Two joints of a folding stand are locked by hand, each with an M5 × 20 hexagon screw whose tip presses on a tube. The screw's head is 8 mm across flats and 3.5 mm high. This piece lets a child turn that screw with 0.5 N m, and must survive 1.5 N m from an adult. Measured from the screw's tip, the threaded boss it enters ends at 13 mm on one joint and 11 mm on the other, and the knob must not touch either when tight. At two a stand, that makes 200,000 a year.

The knob is moulded in PA6-GF30 over the screw's head, whose hexagon carries the torque without glue or a second fastener.

A diameter of 25 mm turns 0.5 N m into 20 N at each of two opposite fingers. Eighteen flutes give grip.

The head is seated 5.5 mm inside the hub, so 14.5 mm of screw stands free. That clears the nearer boss by 1.5 mm, and the same knob serves both joints. The rim starts 6.5 mm above the hub's end, which keeps the fingers off the boss.

The hub widens from 10 mm towards the top and leaves at least 1.6 mm of plastic at the hexagon's corners. Between hub and rim the knob is hollow from below, under a 2.8 mm top, because a solid knob would cool slowly and sink.

CAD program (OpenSCAD, mm):

```openscad
// Clamp knob. The hub's end lies at z = 0, the screw's tip at z = -14.5 and the knob's top at z = 12.5.

$fn = 96;

M5 = 5;
M5_FLATS = 8;
SCREW_HEAD_H = 3.5;
SCREW_L = 20;
WALL = 2.8;
KNOB_D = 25;
KNOB_H = 12.5;
KNOB_NECK = 6.5;
KNOB_HUB = 10;
KNOB_SEAT = 5.5;
FLUTES = 18;
eps = 0.01;

module hexagon(height) {
    r = M5_FLATS / 2;
    c = 0.5;
    intersection() {
        cylinder(d = M5_FLATS / cos(30), h = height, $fn = 6);
        rotate_extrude()
            polygon([[0, 0], [r, 0], [r + 0.87, c], [r + 0.87, height - c], [r, height], [0, height]]);
    }
}

module clamp_screw() {
    r = M5 / 2;
    c = 0.6;
    rotate_extrude()
        polygon([[0, -SCREW_L], [r - c, -SCREW_L], [r, -SCREW_L + c], [r, eps], [0, eps]]);
    hexagon(SCREW_HEAD_H);
}

r = KNOB_D / 2;
hub = KNOB_HUB / 2;
under = KNOB_H - WALL;

module knob_body() {
    fillet = 1.5;
    draft = atan(0.2 / (KNOB_H - KNOB_NECK));
    // centre of the rim's fillet, tangent to the drafted side and the top
    cz = KNOB_H - fillet;
    cx = r - (cz - KNOB_NECK) * tan(draft) - fillet / cos(draft);
    steps = 24;
    rim = [for (i = [0:steps])
        let (a = draft + (90 - draft) * i / steps)
        [cx + fillet * cos(a), cz + fillet * sin(a)]];

    rotate_extrude()
        polygon(concat(
            [[0, 0], [hub, 0], [hub + 2.2, under], [r - WALL, under], [r - WALL + 0.2, KNOB_NECK], [r, KNOB_NECK]],
            rim,
            [[0, KNOB_H]]
        ));
}

module flutes() {
    for (i = [0:FLUTES - 1])
        rotate([0, 0, (i + 0.5) * 360 / FLUTES])
            translate([r + 0.6, 0, KNOB_NECK - eps])
                cylinder(r1 = 1.2, r2 = 1.4, h = KNOB_H - KNOB_NECK + eps);
}

module knob() {
    difference() {
        knob_body();
        flutes();
        translate([0, 0, KNOB_SEAT]) clamp_screw();
    }
}

knob();
```
